The camera head of a patrol robot turns endlessly on this fixed, hollow post. Heights are from the plate on which it stands.

- Plate: 25 mm centre hole, four M4 screws from below on a 54 mm circle.
- Ball bearings, 40 × 68 × 15 mm: lower faces at 8.3 and 44.3 mm, with a spacer between them.
- Second spacer: 59.3 to 68.3 mm.
- Fixed worm wheel: 25 mm bore, 68.3 to 86.3 mm, with a 4 mm key and an M4 set screw.
- Lock nut M25 × 1.5: 86.3 to 93.3 mm. It must clamp everything below it.
- Slip ring: 15.5 mm diameter, 38 mm long, its top level with the nut's and held by an M3 set screw. Two leads of 4 and 5 mm come up to it.
- Torque on the wheel: 8 N m. The head weighs 6 kg.
- Sealed and greased; 120 a year.

Everything stacks on one axis, so the spindle is turned from bar, and its diameters step down from below: a 64 mm flange, a 47 mm shoulder, a 40 mm journal and a 25 mm end. The nut then presses wheel, spacers and inner rings onto the shoulder in one stack. The journal stops 0.5 mm short of the upper bearing's face, so that the spacer bears on the ring and not on the spindle.

The slip ring needs a 15.6 mm socket, 38 mm deep, inside the 25 mm end. Under the keyway only 2.2 mm of wall remains, and 7075 gives it a wide margin. The key presses with 8/0.0125 = 640 N on 8 × 2.5 mm, or 32 MPa.

Below the socket a 13 mm bore passes both leads. A 24.9 mm pilot centres the foot in its plate.

The model, in OpenSCAD:

```openscad
// Pan spindle.

$fn = 96;

COLLAR_Z1 = 928;
BASE_T = 12.7;
TABLE_Z = 1001;
PAN_HUB_Z = 949;
PAN_BEARING = [40, 68, 15];
SHAFT_D = 25;
SPINDLE_BORE = 13;
SPINDLE_FLANGE = 64;
SPINDLE_PILOT = 25;
SPINDLE_PCD = 54;
SHOULDER_D = 47;
NUT_H = 7;
SLIP_RING = [15.5, 38];
GEAR_Z = 8;
GEAR_L = 18;
GRUB_Z = 22;
DIMPLE_D = 4.2;
GEAR_KEY = [4, 12];
GEAR_KEY_SINK = 2.5;
SPINDLE_Z = COLLAR_Z1 + BASE_T;
SPINDLE_TOP = GEAR_Z + GEAR_L + NUT_H;  // over TABLE_Z, which lies 60.3 above the plate
PAN_TOP_BEARING = TABLE_Z - 1 - PAN_BEARING[2];
eps = 0.01;

bore = SPINDLE_BORE / 2;
pilot = SPINDLE_PILOT / 2 - 0.05;
journal = PAN_BEARING[0] / 2;
r = SHAFT_D / 2 - 0.01;
socket = SLIP_RING[0] / 2 + 0.05;
seat = PAN_HUB_Z - SPINDLE_Z;
step = PAN_TOP_BEARING + PAN_BEARING[2] - 0.5 - SPINDLE_Z;
table = TABLE_Z - SPINDLE_Z;
top = table + SPINDLE_TOP;

function xy(p) = [p[0], p[1]];

// The point at a distance from one corner towards another.
function toward(from, to, distance) =
    xy(from) + distance * (xy(to) - xy(from)) / norm(xy(to) - xy(from));

// The points through corners; a third number chamfers its corner.
function outline(corners) =
    let (n = len(corners))
    [for (i = [0 : n - 1])
        let (c = corners[i], before = corners[(i + n - 1) % n], after = corners[(i + 1) % n])
        each len(c) > 2 ? [toward(c, before, c[2]), toward(c, after, c[2])] : [c]];

// Revolves [radius, z] corners about Z.
module spin(corners) {
    rotate_extrude() polygon(outline(corners));
}

module keyway(width, length) {
    linear_extrude(width) hull()
        for (x = [-1, 1]) translate([x * (length - width) / 2, 0]) circle(d = width);
}

difference() {
    spin([
        [bore, -4, 1], [pilot, -4, 0.5], [pilot, 0],
        [SPINDLE_FLANGE / 2, 0, 0.5], [SPINDLE_FLANGE / 2, seat - 1.5, 0.5],
        [SHOULDER_D / 2, seat - 1.5], [SHOULDER_D / 2, seat], [journal, seat],
        [journal, step, 1], [r, step], [r, top, 1],
        [socket, top, 0.5], [socket, top - SLIP_RING[1]], [bore, top - SLIP_RING[1]]
    ]);

    // spindle screws
    for (k = [0 : 3]) rotate(45 + k * 90)
        translate([SPINDLE_PCD / 2, 0, -eps]) cylinder(d = 4, h = seat - 1.5 + 2 * eps);

    translate([0, 0, table]) {
        rotate(-90) {
            // the floor of the grub screw's dimple
            translate([-SHAFT_D / 2 + 0.8, 0, GRUB_Z])
                rotate([0, -90, 0]) cylinder(d = DIMPLE_D, h = 2);

            translate([SHAFT_D / 2 - GEAR_KEY_SINK, 0, GEAR_Z + GEAR_L / 2])
                rotate([0, 90, 0]) keyway(GEAR_KEY[0], GEAR_KEY[1]);
        }

        // slip ring's grub screw
        translate([0, SLIP_RING[0] / 2 - 1, GEAR_Z / 2])
            rotate([-90, 0, 0]) cylinder(d = 3, h = 7);
    }
}
```
